Between the hub and the folding joint of a spraying drone's arm runs a straight tube, 1,800 a year. Measured from its inner end, the first 94 mm are bonded into a socket of 40.3 mm bore. The last 46 mm, up to a shoulder at 246 mm, are pinched in a joint sleeve of 40.05 mm bore. M3 peg screws enter it from below at 10 mm and from above at 224 mm, to keep it from turning. The rotor lifts with up to 190 N, 722 mm from the inner end. Power and signal leads lie inside in loose waves and need a clear way 30 mm wide. Rain and crop chemicals reach the outside.

The two bores call for a 40 mm tube, and the shoulder for 246 mm of it. What is left to choose is metal and wall.

Bending is worst at the socket's mouth: 190 N × 628 mm = 119 N m. With a 1.5 mm wall the section modulus is 1,683 mm³, so the stress is 71 MPa, against 240 MPa proof for 6061-T6. The outer peg hole needs the margin. If the tube carried its full 95 N m there, and the hole's edge trebled the stress, that would be 169 MPa. A 1 mm wall would reach about 244 MPa.

The bore is then 37 mm, roomy enough for the waves of lead.

I saw it from drawn tube, drill it in a jig and anodise it. Drawn tube of this size may run about 0.1 mm over, and the joint sleeve leaves only 0.05 mm, so I order it at no point over 40.00 mm; anodising adds a hundredth or two. Each peg hole is 3.2 mm and goes through one wall only, the lower at 10 mm and the upper at 224 mm, so the opposite wall stays whole.

The model, in FreeCAD:

```python
"""Inner tube."""

import FreeCAD as App
import Part
from FreeCAD import Vector

FOLD_R = 440
ARM_D, ARM_WALL = 40, 1.5
ROOT_R = 178  # the tube's inner end, from the drone's centre
ROOT_PEG_X = 10
HINGE_FLANGE = 16
PEG_X = 38
INNER_TUBE_L = FOLD_R - HINGE_FLANGE - ROOT_R
X = Vector(1, 0, 0)
UP = Vector(0, 0, 1)
DOWN = Vector(0, 0, -1)


def tube(d, wall, length, holes=()):
    """Tube along x. holes: (x, d) in the upper wall."""
    part = Part.makeCylinder(d / 2, length, Vector(0, 0, 0), X)
    part = part.cut(Part.makeCylinder(d / 2 - wall, length, Vector(0, 0, 0), X))
    for x, size in holes:
        part = part.cut(Part.makeCylinder(size / 2, d, Vector(x, 0, 0), UP))
    return part


PEG_HOLE = 3.2
INNER_TUBE_PEG = INNER_TUBE_L - PEG_X + HINGE_FLANGE

arm = tube(ARM_D, ARM_WALL, INNER_TUBE_L, [(INNER_TUBE_PEG, PEG_HOLE)])
arm = arm.cut(Part.makeCylinder(PEG_HOLE / 2, ARM_D, Vector(ROOT_PEG_X, 0, 0), DOWN))

result = arm
Part.show(result)
```
